A float steers a pool cleaner by sliding from side to side round its body, and this slider joins the float's two arms to the track. From the body's axis, the track is a pair of curved rails, 34.5 to 36.9 mm in radius, with a slot between them, 12.2 mm wide at its ends and 12.8 mm at the top, that ends 5 mm above the body's widest line on each side; the room under the rails goes down to 31.7 mm. The arms have eyes with a 10.6 mm bore, 6 mm thick, centred 36 mm to each side and 35 mm from the axis, each kept on by a plug with a 5.4 mm stub and 0.7 mm barbs that start 7.9 mm from its head. The float lifts with 1 N, 150 mm from the eyes, and must swing at least 40° each way in sandy water. Make 20,000 a year.

The piece slides, snaps and acts as a pivot under about 1 N, so it is injection moulded in acetal.

Its saddle is 42 mm long at the rails' undersides, which leaves 44° of swing each way before it meets the slot's ends. Over the middle, shoulders ride on top of the rails. At both ends, small hooks pass under them by about 1.3 mm or more and snap in. Shoulders and hooks lie side by side instead of above each other, so both draw straight from the mould. Play over and under the rails is 0.2 to 0.3 mm, for the sand.

A 10 mm pin runs through the saddle, with a 13 mm collar inside each eye to place the arm. Each end has a 5.6 mm bore, and a pocket from below makes the step that the plug's barbs catch. More pockets core out the saddle and the pin.

The part in CadQuery (millimetres):

```python
"""Carrier."""

import math
import cadquery as cq

RUN = 0.3  # play a side in the bearings, which run in water and sand
SHUT_OFF = 3.5  # the lean of edges along which the halves of a mould shut on each other
GUIDE_R = 31.7
GUIDE_W = 24
RAIL_R = 34.5
RAIL_T = 2.4
RAIL_GAP = 12.2
PIN_D, PIN_H = 10, 35  # the pivot pin, and its distance from the body's axis
COLLAR_D, COLLAR_T = 13, 5.5
SADDLE_HALF, SADDLE_MID, SADDLE_TOP_R = 21, 10, 40.4
GRIP, HOOK = 4, 1.3  # the shoulders' width from the web's side, and the hooks' least reach under each rail
PIN_BORE = 5.6
PIN_SLOT = 3.4
BARB = 0.6
BARB_L = 3
ARM_X = 36
EYE_T = 6
PIN_HALF = ARM_X + EYE_T / 2 + RUN
PIN_SHOULDER = ARM_X - EYE_T / 2 - RUN
PIN_CATCH = PIN_SHOULDER - 1


def slope(degrees):
    return math.tan(math.radians(degrees))


def mirrored(half):
    """A symmetric outline from its right half."""
    return [*half, *[(-u, v) for u, v in reversed(half) if u]]


def wedge(v0, half0, v1, half1, at=0.0):
    """A long drafted slab: on XZ it is 2 x half0 wide at height v0 and 2 x half1 at v1, centred on at."""
    points = [(at + u, v) for u, v in mirrored([(half0, v0), (half1, v1)])]
    return cq.Workplane("XZ").polyline(points).close().extrude(250, both=True)


def saddle_slab(half, lean):
    """A length of the carrier's saddle: 2 x half at the rails' undersides, with ends that lean outward as they rise."""
    level, top = math.sqrt(RAIL_R ** 2 - half ** 2), SADDLE_TOP_R + 1
    return wedge(0, half - level * slope(lean), top, half + (top - level) * slope(lean))


def saddle_ring(section):
    """Half a ring about the body's axis, from the (radius, y) points of its section's right half."""
    points = [*section, *[(r, -y) for r, y in reversed(section)]]
    return cq.Workplane("XY").polyline(points).close().revolve(180, (0, 0, 0), (0, -1, 0))


def carrier_pockets():
    """Pockets under the pin: a wide one in the saddle, a narrow one where the pin stands free, and room for the barbs inside each collar."""
    wide, low, barbs = PIN_BORE / 2 + BARB + 0.1, PIN_H - 14, PIN_CATCH - BARB_L - 2 * RUN
    pockets = cq.Workplane("XY")
    for r, x0, x1 in ((wide - 0.2, 2 - SADDLE_HALF, SADDLE_HALF - 2), (PIN_SLOT / 2, -barbs - 1, barbs + 1), (wide, barbs, PIN_CATCH), (wide, -PIN_CATCH, -barbs)):
        pocket = (
            cq.Workplane("YZ")
            .moveTo(r, PIN_H)
            .lineTo(r + 0.3, low)
            .lineTo(-r - 0.3, low)
            .lineTo(-r, PIN_H)
            .threePointArc((0, PIN_H + r), (r, PIN_H))
            .close()
            .extrude(PIN_HALF, both=True)
            .intersect(wedge(low, (x1 - x0) / 2 + 0.15, PIN_H + r + 1, (x1 - x0) / 2 - 0.05, (x0 + x1) / 2))
        )
        pockets = pockets.union(pocket)
    return pockets


under, web = GUIDE_R + 0.4, RAIL_GAP / 2 - RUN
over, hook_top = RAIL_R + RAIL_T + RUN, RAIL_R - 0.2
reach = RAIL_GAP / 2 + 0.3 + HOOK
middle = [(under, web - 0.3), (over, web), (over, web + GRIP), (SADDLE_TOP_R - 0.6, web + GRIP - 0.1), (SADDLE_TOP_R, web + GRIP - 0.7)]
ends = [(under, web + 0.2), (hook_top - 0.5, reach), (hook_top, reach), (hook_top, web), (SADDLE_TOP_R, web - 0.3)]

# Saddle: curved shoulders over the rails in the middle, projections under them at both ends
mid_slab = saddle_slab(SADDLE_MID, -SHUT_OFF)
carrier = (
    saddle_ring(middle)
    .intersect(mid_slab)
    .union(saddle_ring(ends).cut(mid_slab))
    .intersect(saddle_slab(SADDLE_HALF, SHUT_OFF))
)

# Pivot pin, with a collar inside each arm
pin, collar = PIN_D / 2, COLLAR_D / 2
half = [(PIN_HALF, 0), (PIN_HALF, pin - 0.5), (PIN_HALF - 0.5, pin), (PIN_SHOULDER, pin), (PIN_SHOULDER, collar),
        (PIN_SHOULDER - COLLAR_T, collar), (PIN_SHOULDER - COLLAR_T - 1, pin)]
level = cq.Plane(origin=(0, 0, PIN_H), xDir=(1, 0, 0), normal=(0, 0, 1))
carrier = carrier.union(cq.Workplane(level).polyline(mirrored(half)).close().revolve(360, (0, 0, 0), (1, 0, 0)))
carrier = carrier.cut(cq.Workplane("XZ").circle(under).extrude(GUIDE_W / 2, both=True))

# Pockets from below; the outer ones make the step behind each bore's rib
carrier = carrier.cut(carrier_pockets())
for side in (-1, 1):
    bore = [(PIN_CATCH - 1, 0), (PIN_CATCH - 1, PIN_BORE / 2), (PIN_HALF - 0.5, PIN_BORE / 2), (PIN_HALF, PIN_BORE / 2 + 0.5), (PIN_HALF, 0)]
    carrier = carrier.cut(
        cq.Workplane(level).polyline([(side * x, r) for x, r in bore]).close().revolve(360, (0, 0, 0), (1, 0, 0))
    )

result = carrier
```
